- One stands at each side of the pilot in an open aircraft and carries a hand control and two panel switches. Both sides should use the same part: 200 a year.
- Datum: centreline of a level frame tube's top face; u along the tube, v toward the pilot. The tube is 25 mm square with a 1.5 mm wall.
- Hand control, centred at u = 0, v = 50: base 66 × 56 mm on top, a 36 mm round body below, four M4 threads 48 × 38 mm apart.
- Switches: standard 22 mm operators, at v = 50. One has a collar 52 mm across.
- The pod's plastic side wall stands at about v = -75 and leans out 2°. It needs support here, and it moves with heat.
- A pilot may lean on the control with 200 N.
- Sun and occasional rain.

Stiffness under the hand decides the sheet. The control sits 37.5 mm inboard of the tube's edge. With 200 N on it, 3 mm plate 240 mm long bends by about 0.1 mm; 1.2 mm sheet would give about 1.5 mm, and the pilot would feel it. So I take 3 mm 5052-H32, laser-cut, folded once and painted.

The switch holes, 22.3 mm, lie 85 mm either side of the control. That leaves 26 mm between its base and the large collar. The pattern is symmetrical about u = 0, so the part turned round fits the other side.

Four rivets along the tube hold the plate. Outboard it runs to 65 mm and folds up 88°, parallel to the leaning wall. The 35 mm flange leaves about 9 mm for a bonded foam pad, which supports the wall and lets it grow.

The model, in FreeCAD:

```python
"""Console."""

import FreeCAD as App
import Part
from FreeCAD import Vector
from math import cos, radians, sin, tan

CLEARANCE = {3: 3.4, 4: 4.5, 5: 5.5, 6: 6.6, 8: 9}  # ISO 273 medium
BAR = (25, 1.5)
HEAVY_SHEET = 3
BEND_K = 0.43
BEND_R = {HEAVY_SHEET: 5}
CONSOLE = (240, 100)
CONSOLE_RIVETS = (-100, -35, 35, 100)
CONSOLE_LEGS = ((65, 88), (35, 0))
CONTROL_OFFSET, SWITCH_PITCH, SWITCH_HOLE = 50, 85, 22.3  # IEC 60947-5-1 panel hole
UNIT_SCREW_INSET = 9
STICK_BASE, STICK_BODY = (66, 56, 12), (36, 36)
RIVET_HOLE = 4.9


def grid(pitch_x, pitch_y, count_x=2, count_y=2, at=(0, 0)):
    return [(at[0] + pitch_x * (i - (count_x - 1) / 2), at[1] + pitch_y * (j - (count_y - 1) / 2)) for i in range(count_x) for j in range(count_y)]


HALF_BAR = BAR[0] / 2


def allowance(thick, angle):
    return radians(abs(angle)) * (BEND_R[thick] + BEND_K * thick)


def develop(thick, legs):
    """The bends of a run of legs from y = 0, and the y on the blank at which each leg begins and the last one ends."""
    bends, starts = [], [0]
    for length, angle in legs:
        loss = 2 * (BEND_R[thick] + thick * (angle > 0)) * tan(radians(abs(angle)) / 2) - allowance(thick, angle)
        bends += [(starts[-1] + length - loss / 2, angle)] if angle else []
        starts.append(starts[-1] + length - loss)
    return bends, starts


def folded(width, back, thick, legs):
    """A sheet from y = back to a flap bent up at the front, extruded from its side profile."""
    bends, starts = develop(thick, legs)
    y, angle = bends[0]
    near = -y + allowance(thick, angle) / 2
    flap = starts[-1] - y - allowance(thick, angle) / 2
    inner, outer = BEND_R[thick], BEND_R[thick] + thick

    def on_bend(radius, turn):
        return Vector(-width / 2, near - radius * sin(radians(turn)), outer - radius * cos(radians(turn)))

    along = Vector(0, -cos(radians(angle)), sin(radians(angle))) * flap
    back_bottom = Vector(-width / 2, back, 0)
    back_top = Vector(-width / 2, back, thick)
    outer_end = on_bend(outer, angle)
    inner_end = on_bend(inner, angle)
    profile = Part.Wire([
        Part.LineSegment(back_bottom, on_bend(outer, 0)).toShape(),
        Part.Arc(on_bend(outer, 0), on_bend(outer, angle / 2), outer_end).toShape(),
        Part.LineSegment(outer_end, outer_end + along).toShape(),
        Part.LineSegment(outer_end + along, inner_end + along).toShape(),
        Part.LineSegment(inner_end + along, inner_end).toShape(),
        Part.Arc(inner_end, on_bend(inner, angle / 2), on_bend(inner, 0)).toShape(),
        Part.LineSegment(on_bend(inner, 0), back_top).toShape(),
        Part.LineSegment(back_top, back_bottom).toShape(),
    ])
    return Part.Face(profile).extrude(Vector(width, 0, 0))


def unit_screws(size, at=(0, 0)):
    return grid(size[0] - 2 * UNIT_SCREW_INSET, size[1] - 2 * UNIT_SCREW_INSET, at=at)


CONSOLE_SWITCHES = grid(2 * SWITCH_PITCH, 0, 2, 1, (0, CONTROL_OFFSET))

console = folded(CONSOLE[0], CONSOLE[1] - HALF_BAR, HEAVY_SHEET, CONSOLE_LEGS)

# the four sheet corners are the only edges as long as the sheet is thick
corners = [e for e in console.Edges if abs(e.Length - HEAVY_SHEET) < 1e-4]
console = console.makeFillet(10, corners)

rounds = [(RIVET_HOLE, [(x, 0) for x in CONSOLE_RIVETS]), (SWITCH_HOLE, CONSOLE_SWITCHES),
          (STICK_BODY[0] + 1, [(0, CONTROL_OFFSET)]), (CLEARANCE[4], unit_screws(STICK_BASE, (0, CONTROL_OFFSET)))]
holes = [Part.makeCylinder(d / 2, HEAVY_SHEET + 2, Vector(x, y, -1)) for d, points in rounds for x, y in points]

result = console.cut(holes)
Part.show(result)
```
